Beside the deck of a line-working robot hangs an open tray for spare line clamps and the insulation stripped from conductors, about 5 kg in all. It rests on two aluminium bars 20 mm wide, whose centrelines are 378 mm apart and which are 530 mm long. Each bar has M6 threads 25, 70 and 500 mm from its inner end; at the first two, the deck lies on top of the tray's edge and clamps it. The tray should hold about 20 litres and must not keep rainwater. It hangs in sun and frost all year and takes knocks from dropped clamps; the yearly need is 100.

ASA stands sunlight and knocks, and at 100 a year one vacuum-forming tool is all the tray needs.

A flat flange, 400 × 530 mm outside and 30 mm wide, lies on both bars and takes their six screws. The box inside it opens at 340 × 470 mm and is 138 mm deep at the walls and 143 mm in the middle, about 21 litres. Its outer wall stays some 7 mm clear of the bars, and at least 4 mm where the sheet keeps its full 5 mm.

The walls lean by 5° so that the sheet comes off its form. The upright corners have a radius of 32 mm at the rim and about 20 mm at the floor, and the bottom edge has 16 mm, because the sheet thins where it is drawn into a sharp corner. The tray is formed from 5 mm sheet, because forming thins it: the sheet over the 0.16 m² opening is stretched to about 0.34 m², nearly 2.2 times. That leaves about 2.3 mm on average in the box and up to 5 mm in the flange, and the part is drawn so; 3.1 mm sheet would leave only 1.4 mm in the box.

The whole load hangs from the corner between walls and flange, and a sharp corner would be the first place to crack. It has a radius of 8 mm on the tray's inner face. With 5 mm sheet that leaves 3 mm under the flange, which ends nearly 2 mm short of the bars even where the wall is 5 mm thick; 8 mm under the flange would foul them.

The rain drains through a 10 mm hole in the middle of the floor and four more 60 mm from it. On a level floor a millimetre or two of water would stay, and a clamp or a strip of insulation on a single hole would let the box fill. So the form is crowned by 5 mm, and the floor falls to the middle hole. The other four lie in the creases that lead to it, about 1 mm higher, so no more than that stays when the middle one is covered. After forming, the flange is routed to size and drilled. Its six holes are wider than the usual 6.6 mm for an M6 screw: between assembly at 20 °C and frost at −25 °C or sun at 70 °C, ASA moves up to 1.7 mm more than the bars over the 475 mm between the end screws. The deck clamps the inner end, so the outer two holes must take all of it, and 6.6 mm would allow 0.3 mm each way. These two are 10 mm, which allows 2 mm each way, with 18 mm washers under the screws' heads; the screws are tightened only lightly, with thread lock, so that the flange can slide. The four holes under the deck are 8 mm: across the 378 mm between the bars the difference is up to 1.4 mm, and a pair of such holes allows 2 mm.

The part in CadQuery (millimetres):

```python
"""Tray. Takes the stripped sleeves and spare clamps. Drawn as it is formed, bottom up, about the middle of its flange; the bars' inner end is at +y."""

import math
import cadquery as cq

SHELL_DRAFT = 5
TRAY, TRAY_FLANGE, TRAY_WALL = (400, 530, 145), 30, 5  # the sheet keeps its full thickness in the flange
TRAY_BOX, TRAY_RIM, TRAY_FALL = 2.3, 8, 5  # what forming leaves of the sheet in the box; the radius from flange to wall, inside; how far the floor falls to its middle
BEARER, BEARER_HOLES = (20, 16), (25, 70, 500)


def rounded(width, height, radius):
    return cq.Sketch().rect(width, height).vertices().fillet(radius)


BEARER_X = [side * (TRAY[0] / 2 - BEARER[0] / 2 - 1) for side in (-1, 1)]


def drafted_box(length, width, height, corner, grow):
    """The inside of a formed box, or its outside when grown by the wall."""
    length, width, height, corner = length + 2 * grow, width + 2 * grow, height + grow, corner + grow
    lean = height * math.tan(math.radians(SHELL_DRAFT))
    top = rounded(length - 2 * lean, width - 2 * lean, corner - lean)
    return (
        cq.Workplane("XY")
        .placeSketch(rounded(length, width, corner), top.moved(cq.Location(cq.Vector(0, 0, height))))
        .loft()
        .edges(">Z")
        .fillet(16 + grow)
    )


# Wide for their M6 screws, because ASA moves more than the bars; the outer end moves most
TRAY_HOLES = [([(x, TRAY[1] / 2 - y) for x in BEARER_X], d) for y, d in zip(BEARER_HOLES, (8, 8, 10))]
TRAY_DRAINS = [(0, 0), (34, 49), (-34, 49), (-34, -49), (34, -49)]


def tray_form(grow):
    """Its top rises to the middle, so that the tray's floor falls to the drain."""
    length, width, height = TRAY[0] - 2 * TRAY_FLANGE, TRAY[1] - 2 * TRAY_FLANGE, TRAY[2] - TRAY_BOX - TRAY_FALL
    x, y = length - 58, width - 58  # the crown begins just inside the rounded bottom edge
    crown = (
        cq.Workplane("XY")
        .wedge(x, TRAY_FALL, y, x / 2 - 3, y / 2 - 3, x / 2 + 3, y / 2 + 3, centered=(True, False, True))
        .rotate((0, 0, 0), (1, 0, 0), 90)
        .translate((0, 0, height + grow))
    )
    return drafted_box(length, width, height, 32, grow).union(crown)


flange = cq.Workplane("XY").placeSketch(rounded(*TRAY[:2], 10)).extrude(TRAY_WALL)
skin = tray_form(TRAY_BOX).union(flange).cut(tray_form(0))

inside_x, inside_y = (TRAY[0] - TRAY_FLANGE) / 2, (TRAY[1] - TRAY_FLANGE) / 2
for z, radius in ((TRAY_WALL, TRAY_RIM - TRAY_WALL), (0, TRAY_RIM)):  # where the walls leave the flange: outside, then inside
    skin = skin.edges(
        cq.selectors.BoxSelector((-inside_x, -inside_y, z - 0.01), (inside_x, inside_y, z + 0.01))
    ).fillet(radius)

for points, d in [*TRAY_HOLES, (TRAY_DRAINS, 10)]:
    skin = skin.copyWorkplane(cq.Workplane("XY", origin=(0, 0, TRAY[2] + 1))).pushPoints(points).hole(d)

result = skin
```
